- Keeps fingers out of two pinions under a moving carriage, and catches oil from one of them.
- Datum: drive pinion's axis, carriage underside; x toward the rack, y along the track, z up.
- Drive pinion: 82.4 across; its clamp screw reaches z −97. For removal it moves 9 toward −x, then up.
- Oiling pinion: 60 across, at x 11, y −90.
- Rack: tooth tips at x 35, z −45 to −74. Its sheet cover above starts at x 34, top at z −38. Its seat below starts at x 45.
- A skirt, 200 long, 30 high and 3 thick, is welded to the end walls' edges toward the rack: x 40 to 43, z −31 to −1.
- M6 threads in the carriage: x −5, y −143 and +83.
- A fixed cable tray stands at x −69, up to z −77.
- Floor at z −152.
- Runs at 1.2 m/s, indoors.
- 40 a year.

Everything has to pass between a tray on one side and the rack on the other. A pan folded from 2 mm DC01 does it: a floor, one long wall, two end walls, and the side toward the rack open above a low lip. The rack and its seat fill the lower part of that side. Above the rack's cover 38 would stay open to fingers; the welded skirt narrows that to 7, so the guard must not run without it. The model doesn't have the skirt yet.

The long wall's outer face is at x −58, 11 from the tray. Inside, it leaves about 15 beside the drive pinion, so the pinion can still move back its 9 to come out of mesh. The pan is 101 deep, which puts its floor 2 below the clamp screw's head. Oil from the second pinion drips onto that floor. The folded sheet alone doesn't keep it there: toward the rack the floor just ends, and the bends leave its two corners at the long wall open, 5 by 5. So a 2 mm strip, 10 high, stands on the floor along its rack edge, and a piece of 5 mm square bar fills each corner to the same height, all welded oil-tight. The strip stays 15 below the rack and 5 from the rack's seat.

The end walls have to straddle the rack. A notch in each, 11 deep and 50 high, clears the tooth tips by 6 and also lets the rack's cover through.

At the top the end walls turn outward into flanges of 25, each with one 6.6 hole, so two screws from below release the guard. There are only 51 between it and the floor, though, and the drive hangs 97 into it, so the drive is lifted out first. Even then the guard can't drop straight: its end walls and skirt reach over the rack's cover and would land on it after 6. It moves 10 toward the tray, which leaves 1 to the cover and 1 to the tray, and is drawn out along the track. Five bends, no tools of its own.

CAD program (CadQuery, mm):

```python
"""Pinion guard.

Origin: the long wall's outer face, the middle of the length, the floor's underside.
From the brief's datum that is x -58, y -30, z -101; the axes point the same way.
"""

import cadquery as cq

PAN_W = 98
PAN_L = 200
PAN_H = 101
PAN_T = 2
PAN_FLANGE, PAN_SCREW, PAN_GAP, PAN_NOTCH = 25, (53, 13), 1, (11, 19, 69)  # the notch passes the rack: depth, foot, head
PAN_CORNER = 2 * PAN_T
PAN_LIP = 10  # above the floor, all round; it keeps the oil in
CLEAR = {4: 4.5, 5: 5.5, 6: 6.6, 8: 9, 10: 11, 12: 13.5, 16: 17.5}
SIDES = (1, -1)


def slab(x0, x1, y0, y1, z0, z1):
    return cq.Workplane("XY", origin=(x0, y0, z0)).box(x1 - x0, y1 - y0, z1 - z0, centered=False)


PAN_SCREWS = [(PAN_SCREW[0], s * (PAN_L / 2 + PAN_SCREW[1])) for s in SIDES]

side, inset = PAN_L / 2, PAN_CORNER + PAN_GAP
bend = PAN_CORNER - PAN_T  # inside radius of the folds
rim, root = PAN_T + PAN_LIP, 0.75 * PAN_T  # the lip's edges run a little into the sheet, as their weld does

# floor, end walls and screw flanges
pan = (
    cq.Workplane("YZ", origin=(inset, 0, 0))
    .moveTo(0, 0)
    .lineTo(side - PAN_CORNER, 0)
    .tangentArcPoint((PAN_CORNER, PAN_CORNER))
    .lineTo(side, PAN_H - PAN_T - bend)
    .tangentArcPoint((bend, bend))
    .lineTo(side + PAN_FLANGE, PAN_H - PAN_T)
    .lineTo(side + PAN_FLANGE, PAN_H)
    .lineTo(side + bend, PAN_H)
    .tangentArcPoint((-PAN_CORNER, -PAN_CORNER))
    .lineTo(side - PAN_T, PAN_CORNER)
    .tangentArcPoint((-bend, -bend))
    .lineTo(0, PAN_T)
    .close()
    .extrude(PAN_W - inset)
    .mirror("XZ", union=True)
)

# long wall
wall = (
    cq.Workplane("XZ")
    .moveTo(0, PAN_H - PAN_GAP)
    .lineTo(0, PAN_CORNER)
    .tangentArcPoint((PAN_CORNER, -PAN_CORNER))
    .lineTo(inset, 0)
    .lineTo(inset, PAN_T)
    .lineTo(PAN_CORNER, PAN_T)
    .tangentArcPoint((-bend, bend))
    .lineTo(PAN_T, PAN_H - PAN_GAP)
    .close()
    .extrude(PAN_L / 2 - inset, both=True)
)
pan = pan.union(wall)

pan = pan.cut(slab(PAN_W - PAN_NOTCH[0], PAN_W, -PAN_L, PAN_L, *PAN_NOTCH[1:]))
pan = pan.union(slab(PAN_W - PAN_T, PAN_W, root - PAN_L / 2, PAN_L / 2 - root, root, rim))  # lip toward the rack
for y in (-PAN_L / 2, PAN_L / 2 - inset):  # square bar in the corners that the bends leave open
    pan = pan.union(slab(0, inset, y, y + inset, 0, rim))

pan = pan.cut(cq.Workplane("XY").pushPoints(PAN_SCREWS).circle(CLEAR[6] / 2).extrude(PAN_H))

result = pan
```
